This is the pressure housing of a small double-acting air cylinder. Axial positions start at its inner rear stop face.

- Piston: 20 H8 bore; its seal is 20.3 mm across when free.
- Front collar: 22 H8 seat from 50.5 mm, held by a DIN 472 22 × 1 ring whose outer face is at 56.5 mm. The collar's O-ring is about 22.6 mm across.
- Air: two M5 face-sealing fittings, studs up to 4 mm, on one side, entering the bore at 2 and 47.5 mm.
- Mounting: two M5 ISO 4762 screws on the diagonal of a 25.5 mm square, heads sunk at either end.
- Magnetic switches: M3 DIN 562 nut, seat within 20 mm of the axis, clear of the flat sides.
- A flat for a 26 × 16 mm label.
- Loads: 10 bar, and 1.1 kN end blows.
- Room: 40 mm square, 70 mm long.
- 20,000 a year, low cost and mass.

One blind piece needs no rear cover or gasket, and its 3.5 mm end wall takes the rear blow. At 20,000 a year an extrusion die pays, because it forms the 36 mm section and the switch rail in one go. The rail takes a corner without a screw, with its top 18.25 mm from the axis.

The blank is sawn, milled to 61.5 mm long, bored and honed, then hard anodised for wear. The 25 µm coat closes a hole by its own thickness, so bore and seat are cut 0.04 mm over size and end 0.015 mm over, within H8.

Lead-ins at 20° open the bore to 20.7 mm and the seat to 22.7 mm, so neither seal meets a sharp edge on entering. The ring groove's inner wall has one too, since the O-ring must cross it. The piston seal also crosses the front port's drilling on its way in, and a sharp rim there could cut it, so the rim of that hole in the bore is rounded by 0.2 mm before anodising. A 1.5 mm lip backs the ring; 1.1 kN on about 35 mm² of groove wall is 31 MPa.

Each port has 4.5 mm of full thread and a 1.5 mm drilling. The screw heads sit in 9 mm counterbores, 7 mm deep. These leave only 0.75 mm to the flat sides, the thinnest wall.

The model, in build123d:

```python
"""Body. Z runs forward from the outer rear face, 3.5 mm behind the inner stop face."""

from math import radians, sqrt, tan
from build123d import *

BORE_D = 20
STROKE = 30
EDGE_BREAK = 0.2
LEAD_IN_ANGLE = 20  # of the body's edges that the seals are pushed past
BODY_L = 31.5 + STROKE
BODY_W = 36
CORNER_D = 47  # the circle that trims the square's corners
BLEND_R = 0.5  # on every long edge of the extrusion
REAR_WALL = 3.5
SEAT_D, SEAT_DEPTH = 22, 7.5  # H8, for the collar
BORE_LEAD_IN, SEAT_LEAD_IN, GROOVE_LEAD_IN = 1, 1, 0.8  # each opens to its seal's fitted diameter
RING_GROOVE_D, RING_GROOVE_W, BODY_LIP = 23, 1.1, 1.5  # DIN 472 for a 22 bore
BOLT_SQUARE, BOLT_HOLE_D = 25.5, 5.5  # two M5 through-bolts on a diagonal
COUNTERBORE_D, COUNTERBORE_DEPTH = 9, 7  # for ISO 4762 M5 heads, at both ends
BOLT_HOLES = [(side * BOLT_SQUARE / 2, -side * BOLT_SQUARE / 2) for side in (1, -1)]
PORT_D, PORT_PITCH, PORT_THREAD_L = 5, 0.8, 4.5  # full thread to ISO 16030, for studs up to 4 long
PORT_CORE_D, PORT_DEPTH, ORIFICE_D = PORT_D - PORT_PITCH, 7, 1.5  # deep enough for the tap's lead
REAR_PORT_Z, FRONT_PORT_Z = 5.5, BODY_L - 10.5
PORTS_Z = [REAR_PORT_Z, FRONT_PORT_Z]
RAIL_ANGLE, RAIL_FOOT, RAIL_W = 225, 14, 15
RAIL_TOP = (BODY_W / 2 - BLEND_R) * sqrt(2) + 2 * BLEND_R - RAIL_W / 2
RAIL_LIP, RAIL_MOUTH = 1.5, 3.4
NUT_SLOT_W, NUT_SLOT_H = 6, 3  # for a DIN 562 M3 square nut
FROM_BASE = (Align.CENTER, Align.CENTER, Align.MIN)
FROM_TOP = (Align.CENTER, Align.CENTER, Align.MAX)


def lead_in(length):
    """How much a lead-in of that length opens a diameter."""
    return 2 * length * tan(radians(LEAD_IN_ANGLE))


def body_profile():
    """The extruded section: label face +X, port face +Y, switch rail between -X and -Y."""
    outward = (Align.MIN, Align.CENTER)
    with BuildSketch() as profile:
        Rectangle(BODY_W, BODY_W)
        Circle(CORNER_D / 2, mode=Mode.INTERSECT)
        with PolarLocations(RAIL_FOOT, 1, RAIL_ANGLE):
            Rectangle(BODY_W, BODY_W, align=outward, mode=Mode.SUBTRACT)
            Rectangle(RAIL_TOP - RAIL_FOOT, RAIL_W, align=outward)
        with PolarLocations(RAIL_TOP - RAIL_LIP - NUT_SLOT_H, 1, RAIL_ANGLE):
            Rectangle(NUT_SLOT_H, NUT_SLOT_W, align=outward, mode=Mode.SUBTRACT)
            Rectangle(BODY_W, RAIL_MOUTH, align=outward, mode=Mode.SUBTRACT)
        fillet(profile.vertices(), BLEND_R)
    return profile.sketch


step = BODY_L - SEAT_DEPTH
with BuildPart() as body:
    extrude(body_profile(), amount=BODY_L)
    ends = body.faces().filter_by(Plane.XY)
    chamfer([edge for end in ends for edge in end.edges()], EDGE_BREAK)
    # Blind bore and collar seat, each with its lead-in
    with BuildSketch(Plane.XZ):
        Polygon((0, REAR_WALL), (BORE_D / 2, REAR_WALL), (BORE_D / 2, step - BORE_LEAD_IN),
                ((BORE_D + lead_in(BORE_LEAD_IN)) / 2, step), (SEAT_D / 2, step), (SEAT_D / 2, BODY_L - SEAT_LEAD_IN),
                ((SEAT_D + lead_in(SEAT_LEAD_IN)) / 2, BODY_L), (0, BODY_L), align=None)
    revolve(axis=Axis.Z, mode=Mode.SUBTRACT)
    # Ring groove; its unloaded wall has a lead-in for the tube gasket
    with Locations((0, 0, BODY_L - BODY_LIP - RING_GROOVE_W)):
        Cylinder(RING_GROOVE_D / 2, RING_GROOVE_W, align=FROM_BASE, mode=Mode.SUBTRACT)
        Cone(SEAT_D / 2, (SEAT_D + lead_in(GROOVE_LEAD_IN)) / 2, GROOVE_LEAD_IN, align=FROM_TOP, mode=Mode.SUBTRACT)
    # Bolt holes, counterbored from both ends
    for x, y in BOLT_HOLES:
        with Locations(Pos(x, y, BODY_L), Pos(x, y, 0) * Rot(180, 0, 0)):
            CounterBoreHole(BOLT_HOLE_D / 2, COUNTERBORE_D / 2, COUNTERBORE_DEPTH)
            CounterSinkHole(COUNTERBORE_D / 2, COUNTERBORE_D / 2 + EDGE_BREAK, COUNTERBORE_DEPTH, 90)
    # Ports and their drillings into the bore
    with Locations(*[Plane((0, BODY_W / 2, z), z_dir=(0, 1, 0)) for z in PORTS_Z]):
        CounterSinkHole(PORT_D / 2, PORT_D / 2 + EDGE_BREAK, PORT_THREAD_L, 90)
        CounterBoreHole(ORIFICE_D / 2, PORT_CORE_D / 2, PORT_DEPTH, depth=BODY_W / 2)
    # The piston seal is pushed past the front drilling, so its rim in the bore is rounded
    curves = body.edges().filter_by(GeomType.LINE, reverse=True)
    fillet(curves.sort_by_distance((0, BORE_D / 2, FRONT_PORT_Z))[0], EDGE_BREAK)

result = body.part
```
